Each outrigger of a demolition robot swings on a 25 mm pin, and the fixed half of that pivot is wanted here. It is held by two bracket plates, 10 mm thick, whose outer faces are 74 mm apart. The leg straddles them, with its inner faces 92 mm apart. Two bought bronze bushes, 28 mm outside and 25 mm long with 1.5 mm flanges, go in from the ends. With the leg's cylinder at its relief pressure the pivot carries 20 kN. Grit and water are constant, and the robots built in a year have 600 such pivots.

A tube through both plates holds the two bushes in line and spreads the load between the plates. I turn it from S355 hollow bar, which welds to the bracket without preheating and leaves little to bore out.

The length follows from the leg: 88 mm plus two 1.5 mm flanges is 91 mm, so 0.5 mm of play is left on each side of the 92 mm gap. The ends stand 7 mm outside the bracket plates and keep the leg off them.

The outside is 50 mm, which leaves an 11 mm wall round the 28 mm seat. The seat is bored after welding, because the heat distorts it. Each bush then carries 10 kN on 25 x 25 mm, or 16 MPa.

A 3 mm chamfer leads the boss into the plates' holes, and 0.5 mm in the bore starts the bushes.

CAD program (FreeCAD, mm):

```python
"""Leg boss."""

import FreeCAD as App
import Part
from FreeCAD import Vector

LEG_HALF = 51
LEG_T = 5
BOSS_25 = (50, 28)
WELD_PREP = 3


def turned(profile):
    """A solid of revolution about z from its half section (r, z)."""
    points = [Vector(x, 0, z) for x, z in profile]
    face = Part.Face(Part.makePolygon(points + [points[0]]))
    return face.revolve(Vector(0, 0, 0), Vector(0, 0, 1), 360)


size = BOSS_25
length = 2 * (LEG_HALF - LEG_T - 2)

r, bore, end = size[0] / 2, size[1] / 2, length / 2
half = [(bore, end - 0.5), (bore + 0.5, end), (r - WELD_PREP, end), (r, end - WELD_PREP)]

result = turned([*[(x, -z) for x, z in half], *reversed(half)])
Part.show(result)
```
